This pin is the hinge of a small hand-squeezed capo, 200,000 a year. It joins a fork to a tongue that swings 32° between the fork's ears. Both are glass-filled nylon.

Depths are from the floor of a counterbore in the near ear, which is 4.2 mm across and 0.6 mm deep:
- near ear: 3.0 mm bore, down to 1.8 mm
- tongue: 6 mm wide, 3.0 mm bore, in the 6.2 mm gap between the ears; a 2.5 mm slot across the middle of its bore leaves two cheeks, each 1.75 mm wide
- far ear: 2.6 mm bore, from 8.0 to 10.4 mm, where its outer face is

The pin must stay fixed in the far ear while the tongue turns on it, and must not draw the ears together. The far ear has a weld line and may crack if its bore is stretched by much over 1%. The worst steady load across the pin is 210 N, shared by both ears. Hands are sweaty. The pin goes in from the near side, with the far ear on a flat anvil.

A drive rivet does this in one push. I cold head it from C10C steel wire, tumble it and nickel plate it against sweat.

The shank is 2.9 mm, so the tongue turns freely in its 3.0 mm bore. At the far ear it steps down to a 2.62 mm blank, which stretches the 2.6 mm hole by only 0.8%. A knurl rolled on that end stands 0.1 mm higher all round; its crests bite into the nylon, yet pass the 3.0 mm bores. The push-out force has to be tested. A 0.3 mm point leads it in.

In shear the thin end is the weakest section: 210 / (2 x 5.4 mm²) = 19 MPa. Bending asks more of the pin. Each cheek of the tongue loads the 2.9 mm shank with 105 N, 2.2 mm from the middle of the ear beside it: 105 x 2.2 / 2.4 mm³ = 96 MPa. That is still well below this steel's yield.

Length under the head is 10.5 mm. When the tip meets the anvil, 0.1 mm is left under the head, so it cannot pinch the fork. The domed head is 3.8 mm across, to sit in the counterbore, and 1 mm high.

The part in FreeCAD (millimetres):

```python
"""Rivet. Drive rivet, its head on z = 0. Its thinner end is knurled and pointed."""

import math

import FreeCAD as App
import Part
from FreeCAD import Vector

WIDTH = 11
TONGUE_WIDTH = 6
FORK_WIDTH = TONGUE_WIDTH + 0.2
BORE, KNURL_BORE = 3, 2.6  # through the near ear and the tongue; through the far ear
COUNTERBORE_DEPTH = 0.6
SHANK = BORE - 0.1
KNURL, KNURL_LEAD = KNURL_BORE + 0.02, 0.3  # the blank only fills the hole; the rolled crests stand 0.1 higher all round and bite into the far ear
HEAD, HEAD_RIM, HEAD_HEIGHT = 3.8, 0.4, 1
HEAD_GAP = 0.1  # under the head, so that it cannot close the fork
RIVET_LENGTH = WIDTH - COUNTERBORE_DEPTH + HEAD_GAP
KNURL_LENGTH = (WIDTH - FORK_WIDTH) / 2
RIVET_SHANK = [(SHANK / 2, 0), (SHANK / 2, KNURL_LENGTH + KNURL_LEAD - RIVET_LENGTH), (KNURL / 2, KNURL_LENGTH - RIVET_LENGTH),
               (KNURL / 2, KNURL_LEAD - RIVET_LENGTH), (KNURL / 2 - KNURL_LEAD, -RIVET_LENGTH), (0, -RIVET_LENGTH)]

# The domed head is a spherical cap, level at its top
DOME_HEIGHT = HEAD_HEIGHT - HEAD_RIM
DOME_RADIUS = ((HEAD / 2) ** 2 + DOME_HEIGHT ** 2) / (2 * DOME_HEIGHT)
DOME_MID_ANGLE = math.asin(HEAD / 2 / DOME_RADIUS) / 2
DOME_MID = Vector(DOME_RADIUS * math.sin(DOME_MID_ANGLE), 0,
                  HEAD_HEIGHT - DOME_RADIUS * (1 - math.cos(DOME_MID_ANGLE)))

top = Vector(0, 0, HEAD_HEIGHT)
rim = Vector(HEAD / 2, 0, HEAD_RIM)
dome = Part.Arc(top, DOME_MID, rim).toShape()
outline = Part.makePolygon(
    [rim, Vector(HEAD / 2, 0, 0)] + [Vector(x, 0, z) for x, z in RIVET_SHANK] + [top]
)
profile = Part.Face(Part.Wire([dome] + outline.Edges))
result = profile.revolve(Vector(0, 0, 0), Vector(0, 0, 1), 360)

Part.show(result)
```
